The electronics of a crop-spraying drone breathe through a 92 × 28 mm opening in the front of a thin plastic hood, covered by a sheet of soft filter foam that is 1 mm thick when fitted. This part holds the foam against the hood all round the opening and guards it from twigs and fingers, while it lets the air through. Measured from the opening's centre, an M3 screw stands 51 mm to each side on the level centre line, a lamp begins 60 mm to one side, and the hood's flat face ends 25 mm above and below; the part is in plain view, gets rain and spray, and is needed 300 times a year.

The part must press on foam, pass air and carry almost no load, so a flat sheet is enough: 1 mm 5052, laser cut and painted. At 112 × 42 mm it overlaps the opening by 10 mm at each end and 7 mm above and below, which clamps the foam all round and stops 4 mm short of the lamp.

The guard is 58 holes of 4 mm in five staggered rows of 12 and 11. They are 7 mm apart in the row, with 5.5 mm between rows, so at least 2.5 mm of metal stays between them. All lie inside the opening. Together they pass 58 × 12.6 = 730 mm², a little over a quarter of it. The laser cuts any number of holes without a tool, which suits 300 a year. Two 3.4 mm holes take the screws, and the corners have a 6 mm radius.

CAD program (CadQuery, mm):

```python
"""Nose panel."""

import cadquery as cq

CLEAR = {3: 3.4, 4: 4.5, 5: 5.5}  # clearance holes for screws
PANEL = (112, 42, 6)
PANEL_T = 1
PANEL_SCREW_Y = 51
PANEL_HOLE, PANEL_PITCH = 4, 7

holes = [((i - (11 - abs(j) % 2) / 2) * PANEL_PITCH, j * 5.5) for j in range(-2, 3) for i in range(12 - abs(j) % 2)]
length, width, corner = PANEL
panel = (
    cq.Workplane("XY")
    .box(length, width, PANEL_T, centered=(True, True, False))
    .edges("|Z")
    .fillet(corner)
    .faces(">Z")
    .workplane()
    .pushPoints(holes)
    .hole(PANEL_HOLE)
    .pushPoints([(-PANEL_SCREW_Y, 0), (PANEL_SCREW_Y, 0)])
    .hole(CLEAR[3])
)

result = panel
```
